This part anchors three carbon rods of a drone's cage to an aluminium plate. The rods, 3 mm thick, aim at one point, the datum, and end 8.6 to 10.4 mm short of it; they leave along (-34, -60, 118.5), (76, -93, 58.5) and (-127, 5, 60.5). The plate's face lies 6 mm below the datum. It is 1 or 2 mm thick and has a 4.8 mm hole at (0, -1) and a 3.4 mm hole for an M3 screw at (10, -3), driven from above. A 1 mm rubber sheet between part and plate should end up squeezed to 0.8 mm. The worst loads are 50 N down and 50 N sideways. It works in damp air; 60 are needed yearly.

Three rods at odd angles rule out simple milling, and 60 a year rule out a mould, so I sinter it in PA12.

A 10 mm ball at the datum carries three tapered sockets with 3.3 mm bores, 14 mm deep. The rods stop 0.5 mm short of the floor, which gives each π × 3 × 13.5 = 127 mm² of glue. All three bores are blind, so the rods find their depth by themselves.

The sole is a 9 mm wide, 3.5 mm thick slot shape over both plate holes. Two 0.8 mm collars pass through the rubber and seat on the plate, so the screw clamps hard plastic and the rubber keeps its set squeeze. A 4.5 mm peg goes 0.9 mm into the larger hole, short of the thinner plate's far face. It takes the sideways 50 N at 3 MPa in shear and spares the screw. A 6.4 mm channel above the screw hole keeps the sockets clear of head and key.

CAD program (build123d, mm):

```python
"""Side foot left."""

import itertools
import math
from build123d import *

UP = (Align.CENTER, Align.CENTER, Align.MIN)
DOWN = (Align.CENTER, Align.CENTER, Align.MAX)
M3_CLEAR = 3.4
M3_KEY_ROOM = 6.4
BAND_H = 45
GUARD_T = 1
NODES = {"crown": (0, 0, 197), "ridge": (183, 0, 146), "shoulder": (93, 151, 147), "flank": (0, 216, 89),
         "corner": (203, 118, 87), "side": (127, 211, 28.5), "nose": (245, 0, 28.5)}
ROD_STEP = 5
ROD_PLAY = 0.5
SOCKET_BORE = 3.3
NODE_R, SOCKET_D, SOCKET_TIP = 5, 7, 5.2
SOCKET_FLOOR, SOCKET_DEPTH = 8, 14  # the least floor, from a node's centre
CLOSERS = {"Eave rod": "shoulder", "Gable rod": "shoulder", "Ridge rod": "ridge", "Brow rod": "corner", "Corner prop": "corner", "Flank rod": "flank", "Nose rod": "nose"}
FOOT_T, FOOT_W, COLLAR_D = 3.5, 9, 5.6
RUBBER_GAP = 0.8
FOOT_SCREW = (137, 208)
FOOT_PEG = (127, 210)
PEG_D = 4.5
STRUTS = {"Shoulder prop": ("side", "shoulder"), "Corner prop": ("side", "corner"), "Ridge prop": ("nose", "ridge"), "Nose post": ("nose", "nose"),
          "Flank rod": ("side", "flank"), "Nose rod": ("nose", "corner"), "Gable rod": ("shoulder", "flank"), "Hatch rod": ("flank", "shoulder"), "Eave rod": ("shoulder", "shoulder"),
          "Hip rod": ("shoulder", "corner"), "Ridge rod": ("ridge", "shoulder"), "Brow rod": ("ridge", "corner"),
          "Crown rod": ("ridge", "crown"), "Crown brace": ("shoulder", "crown"), "Base rod": ("ridge", "crown"), "Base brace": ("shoulder", "crown")}


def far_below(point):
    return point[1] > 0 > point[2]


def spans(rod):
    """The two nodes of each copy of a rod, from the cage's middle."""
    first, second = STRUTS[rod]
    across = (1, 1, 1) if first != second else (1, 1, -1) if first == "nose" else (-1, 1, 1)
    halves = (1,) if rod.startswith("Crown") else (-1,) if rod.startswith("Base") else (1, -1)
    found = []
    for k, j, i in itertools.product(halves, (1, -1), (1, -1)):
        a = tuple(s * v for s, v in zip((i, j, k), NODES[first]))
        b = tuple(s * t * v for s, t, v in zip((i, j, k), across, NODES[second]))
        if (a, b) not in found and (b, a) not in found:
            found.append((a, b))
    return [(a, b) for a, b in found if {first, second} != {"shoulder", "flank"} or far_below(a) == (rod == "Hatch rod")]


def rod_frame(a, b):
    """At node a: z toward node b, x out of the cage."""
    a, b = Vector(a), Vector(b)
    along, middle = (b - a).normalized(), (a + b) / 2
    out = Vector(middle.X / NODES["nose"][0] ** 2, middle.Y / NODES["flank"][1] ** 2, middle.Z / NODES["crown"][2] ** 2).normalized()
    return Plane(a, x_dir=out - along * out.dot(along), z_dir=along)


def full_length(rod):
    return int((math.dist(*spans(rod)[0]) - 2 * (SOCKET_FLOOR + ROD_PLAY)) // ROD_STEP * ROD_STEP)


def socket_floor(rod):
    return (math.dist(*spans(rod)[0]) - full_length(rod)) / 2 - ROD_PLAY


def arms(point):
    """Each rod at a node, with its frame there."""
    return [(rod, rod_frame(*pair)) for rod in STRUTS for a, b in spans(rod) for pair in ((a, b), (b, a)) if pair[0] == point]


def handed(node, hand):
    x, y, z = NODES[node]
    return x, hand * y, z


def about_origin(frame):
    return Plane((0, 0, 0), x_dir=frame.x_dir, z_dir=frame.z_dir)


def socket(frame, start, end, root=SOCKET_D, tip=SOCKET_TIP):
    with BuildPart(mode=Mode.PRIVATE) as sleeve:
        with Locations(frame.offset(start)):
            Cone(root / 2, tip / 2, end - start, align=UP)
    return sleeve.part


def rod_seat(frame, start, end):
    """The bore for a rod's end, with its lead-in."""
    bore = SOCKET_BORE / 2
    with BuildPart(mode=Mode.PRIVATE) as seat:
        with BuildSketch(Plane.XZ):
            Polygon((0, start), (bore, start), (bore, end - 0.5), (bore + 0.3, end + 0.1), (0, end + 0.1), align=None)
        revolve(axis=Axis.Z)
    return frame.location * seat.part


def star(node, point, body=None, without=None):
    """A ball with one socket for each rod that meets at the point, closed unless the rod slides in through the node."""
    sockets = [(about_origin(frame), socket_floor(rod), CLOSERS.get(rod) == node) for rod, frame in arms(point) if rod != without]
    with BuildPart() as ball:
        Sphere(NODE_R, rotation=(20, 30, 0))
        for frame, floor, _ in sockets:
            add(socket(frame, 1, floor + SOCKET_DEPTH))
        if body:
            add(body)
        for frame, floor, through in sockets:
            add(rod_seat(frame, -SOCKET_DEPTH if through else floor, floor + SOCKET_DEPTH), mode=Mode.SUBTRACT)
    return ball.part


FOOT_Z = BAND_H / 2 + RUBBER_GAP - NODES["side"][2]  # a foot's sole, from its node
SIDE_PEG, SIDE_LUG = ((x - NODES["side"][0], y - NODES["side"][1]) for x, y in (FOOT_PEG, FOOT_SCREW))


def side_sole(hand):
    peg, lug = ((x, hand * y) for x, y in (SIDE_PEG, SIDE_LUG))
    with BuildPart(mode=Mode.PRIVATE) as sole:
        with BuildSketch(Plane.XY.offset(FOOT_Z)):
            SlotCenterPoint(((peg[0] + lug[0]) / 2, (peg[1] + lug[1]) / 2), lug, FOOT_W)
        extrude(amount=FOOT_T)
        with Locations((*peg, FOOT_Z), (*lug, FOOT_Z)):
            Cylinder(COLLAR_D / 2, RUBBER_GAP, align=DOWN)
        with Locations((*peg, FOOT_Z)):
            Cylinder(PEG_D / 2, RUBBER_GAP + GUARD_T - 0.1, align=DOWN)  # takes a knock's shear into the plate
        chamfer(sole.edges().group_by(Axis.Z)[0], 0.2)
        with Locations(lug):
            Hole(M3_CLEAR / 2)
    return sole.part


hand = 1

body = star("side", handed("side", hand), side_sole(hand))
with BuildPart() as foot:
    add(body)
    with Locations((SIDE_LUG[0], hand * SIDE_LUG[1], FOOT_Z + FOOT_T)):
        Cylinder(M3_KEY_ROOM / 2, SOCKET_DEPTH, align=UP, mode=Mode.SUBTRACT)

result = foot.part
```
